- Frame that holds a touch display on the front of a robot's head.
- Datum: middle of the glass's front face, z toward the viewer.
- Display, 330 g: glass 245.4 x 163.4 x 1.2 mm with 13.7 mm corners; behind it a panel of 229 x 144 x 3 mm.
- Head housing: rim of 248.8 x 166.8 mm outside, 15.4 mm corners, at z = -6. Its six screw bosses end at z = -9.5, at x = -100, 0 and 100, y = ±77. Screws of 2.2 mm come through them from behind and reach 4.5 mm further. Inside, the housing's upper and lower walls slope in at 45°, from 161 mm apart at z = -8 to 158 mm at z = -9.5.
- No fastener may show in front, and the glass lies flush.
- Load: a 100 N press near the edge.
- Fingers and wet cloths. 3,000 a year.

The glass can only be held from behind, so it is bonded to a ledge inside the frame. The ledge is 2 mm thick. It gives the adhesive about 7.5 mm at the sides and 9 mm above and below, between the glass's edge and the opening for the panel. The glass has 0.3 mm of play all round, and the panel at least 0.6 mm. The seat is 1.4 mm deep, for the glass and a 0.2 mm layer of adhesive, so the glass lies flush. In a seat no deeper than the glass itself, the adhesive would lift it 0.2 mm proud.

A press near the edge passes from the ledge into the outer wall, which is 2.8 mm thick and stands on the housing's rim, so the screws don't carry it.

Six pillars of 4.6 mm reach back to the housing's bosses. Their 1.75 mm holes take the tapping screws, and nothing shows in front. Their tips have a 0.6 mm chamfer all round, which clears the housing's sloping walls by 0.3 mm in y. Square tips would reach y = ±79.3, 0.3 mm into these walls, and hold the outer wall about 0.3 mm off the rim, so a press would land on the tips instead. Ledge, wall and pillars come out of one PC-ABS moulding that opens front to back. The front edge is rounded to 1 mm for fingers.

The model, in CadQuery:

```python
"""Bezel."""

import math
import cadquery as cq

HEAD_SIZE = (250, 168)
HEAD_CORNER = 16
BEZEL_DEEP = 6
GLASS_T, BOND_T = 1.2, 0.2  # the glass, and the adhesive under it
LCD_SIZE = (229, 144, 3)  # 10.1 inch panel
BEZEL_SCREWS, BEZEL_BOSS_Z = [(x, y) for x in (-100, 0, 100) for y in (-77, 77)], -9.5
TIP_CHAMFER = 0.6  # keeps the pillars clear of the housing's sloping walls


def tan(degrees):
    return math.tan(math.radians(degrees))


def centred(size, r, z=0, less=0):
    """A rounded rectangle about the origin, set in all round by less."""
    sketch = cq.Sketch().rect(size[0] - 2 * less, size[1] - 2 * less).vertices().fillet(r - less)
    return sketch.moved(cq.Location(cq.Vector(0, 0, z)))


def ruled(*sketches):
    return cq.Workplane("XY").placeSketch(*sketches).loft(ruled=True)


def posts(points, d, z0, z1, draft=0):
    """Upright rounds with diameter d at z0."""
    length = z1 - z0
    post = cq.Solid.makeCone(d / 2, d / 2 - length * tan(draft), length, cq.Vector(0, 0, z0))
    return cq.Workplane("XY").pushPoints(points).eachpoint(lambda loc: post.moved(loc), combine=True)


bezel = (
    ruled(centred(HEAD_SIZE, HEAD_CORNER, -BEZEL_DEEP), centred(HEAD_SIZE, HEAD_CORNER, 0, 0.3))
    .faces(">Z")
    .edges()
    .fillet(1)
    .cut(ruled(centred(HEAD_SIZE, HEAD_CORNER, -GLASS_T - BOND_T, 2), centred(HEAD_SIZE, HEAD_CORNER, 0, 1.9)))  # seat of the glass
    .cut(ruled(centred(HEAD_SIZE, HEAD_CORNER, -BEZEL_DEEP, 2.8), centred(HEAD_SIZE, HEAD_CORNER, -GLASS_T - 2.2, 2.9)))
    .cut(ruled(centred(LCD_SIZE, 1, -BEZEL_DEEP, -0.8), centred(LCD_SIZE, 1, 0, -0.6)))
    .union(posts(BEZEL_SCREWS, 4.6, BEZEL_BOSS_Z + TIP_CHAMFER, -GLASS_T - 1, -1))
    .union(posts(BEZEL_SCREWS, 4.6 - 2 * TIP_CHAMFER, BEZEL_BOSS_Z, BEZEL_BOSS_Z + TIP_CHAMFER, -45))  # chamfered tips
    .cut(posts(BEZEL_SCREWS, 1.75, BEZEL_BOSS_Z, -GLASS_T - 2.2, 0.5))
)

result = bezel
```
